Deep-well plates have round bottoms that a flat heated floor can't reach. This removable piece has to bridge the gap.
- Plate: 12 x 8 round-bottomed wells, 7.8 mm outside, pitch 9 mm, lowest points 1.8 mm above the plate's foot.
- The wells must bear before the plate's foot touches the floor.
- Room inside the plate's skirt: 122.5 x 80.3 mm.
- Floor: flat metal, up to 100 °C, with two holes 3.4 mm wide and 3 mm deep, 36 mm to each side of the plate's centre on its long axis.
- Plates vary by ±0.25 mm, so the piece must be able to follow them by 0.125 mm.
- Shaking pushes a full plate sideways with 11 N.
- Users lift it out for flat-bottomed plates and wipe it with water or ethanol.

Heat should enter each well over its rounded end, so every well gets a hemispherical cup, 8 mm wide for the 7.8 mm well. At 9 mm pitch this leaves 1 mm between cups.

The plate is 6 mm thick. The cups are 4 mm deep, so their bottoms stand 2 mm above the floor. With the wells 1.8 mm above the plate's foot, the foot hangs 0.2 mm clear and the wells carry the weight.

At 110 x 74 mm it covers all 96 cups with a 1.5 mm edge and drops freely inside the skirt.

I mill it from 6061 for conduction, plunging the cups with a ball mill, and anodise it against wiping. Two reamed 2.98 mm holes hold pressed 3 mm dowels. In the floor's 3.4 mm holes these can move 0.2 mm each way, enough to follow the plate yet still stop it under shaking.

The part in build123d (millimetres):

```python
"""Well adapter. Origin in the middle of its underside."""

from build123d import *

WELL_PITCH = 9
WELL_COLUMNS = 12
WELL_ROWS = 8
ADAPTER_L, ADAPTER_W, ADAPTER_T, ADAPTER_R, CUP_D = 110, 74, 6, 3, 8
DOWEL_D = 3
DOWEL_PRESS = 0.02
DOWEL_X = 36

with BuildPart() as adapter:
    with BuildSketch():
        RectangleRounded(ADAPTER_L, ADAPTER_W, ADAPTER_R)
        with GridLocations(2 * DOWEL_X, 0, 2, 1):
            Circle((DOWEL_D - DOWEL_PRESS) / 2, mode=Mode.SUBTRACT)
    extrude(amount=ADAPTER_T)
    with Locations((0, 0, ADAPTER_T)), GridLocations(WELL_PITCH, WELL_PITCH, WELL_COLUMNS, WELL_ROWS):
        Sphere(CUP_D / 2, mode=Mode.SUBTRACT)

result = adapter.part
```
